A rubber diaphragm must be clamped to a moving tube in a water regulator, and the clamping piece also stops the tube's upward travel after 1.5 mm. With the diaphragm's upper face as height 0, the tube offers a shoulder 8.6 mm across at 0.7 mm and above it an 8.04 mm seat ending at 3.3 mm; the diaphragm's inner bead, 11 mm across, has to be held down to 0.7 mm. The ceiling is at 5.0 mm, in a pocket 16 mm across, and has two 4 mm vents centred 5.4 mm from the axis that must still pass water at the stop. A spring holds the group there with up to 7 N, in water or glycol at -10 to 120 °C. We need 100,000 a year.

The ceiling less the travel fixes the height: 5.0 - 1.5 = 3.5 mm. That also puts the top 0.2 mm above the tube's end, so this piece meets the ceiling first.

I turn it from brass C360 bar with an 8.0 mm bore, a 0.04 mm press on the tube. It bottoms on the tube's shoulder, so metal sets the squeeze on the rubber and not the press force. A recess 12.4 mm across and 0.7 mm deep takes the bead and leaves 0.7 mm around it for the rubber to spread.

The flange is 15 mm across, 0.5 mm clear of the pocket all round, and its underside lies at height 0, so it rests on the flat of the diaphragm without squeezing it; only the bead is clamped. Above 1.5 mm the piece narrows to an 11.5 mm hub. At the stop the vents reach 1.65 mm beyond that hub, so water still gets to the diaphragm and can push it down again.

The model, in CadQuery:

```python
"""Retainer, standing on the diaphragm's upper face.

CEILING_Z and WEB_Z are heights from a level 1.5 mm below that face.
"""

import cadquery as cq

CEILING_Z = 6.5
TRAVEL = 1.5
WEB_Z = 0.7
WEB_T = 0.8
TUBE_HEAD_D = 8
RETAINER_D, RETAINER_HUB, RECESS_D, RECESS_H = 15, 11.5, 12.4, 0.7
LEAD_IN = 0.3
RETAINER_H = CEILING_Z - TRAVEL - WEB_Z - WEB_T

result = (
    cq.Workplane("XY")
    .circle(RETAINER_D / 2)
    .extrude(1.5)
    .faces("<Z")
    .edges()
    .chamfer(LEAD_IN)
    .faces(">Z")
    .workplane()
    .circle(RETAINER_HUB / 2)
    .extrude(RETAINER_H - 1.5)
    .faces(">Z")
    .edges()
    .chamfer(LEAD_IN)
    .faces("<Z")
    .workplane()
    .hole(RECESS_D, RECESS_H)
    .faces(">Z")
    .workplane()
    .hole(TUBE_HEAD_D)
)
```
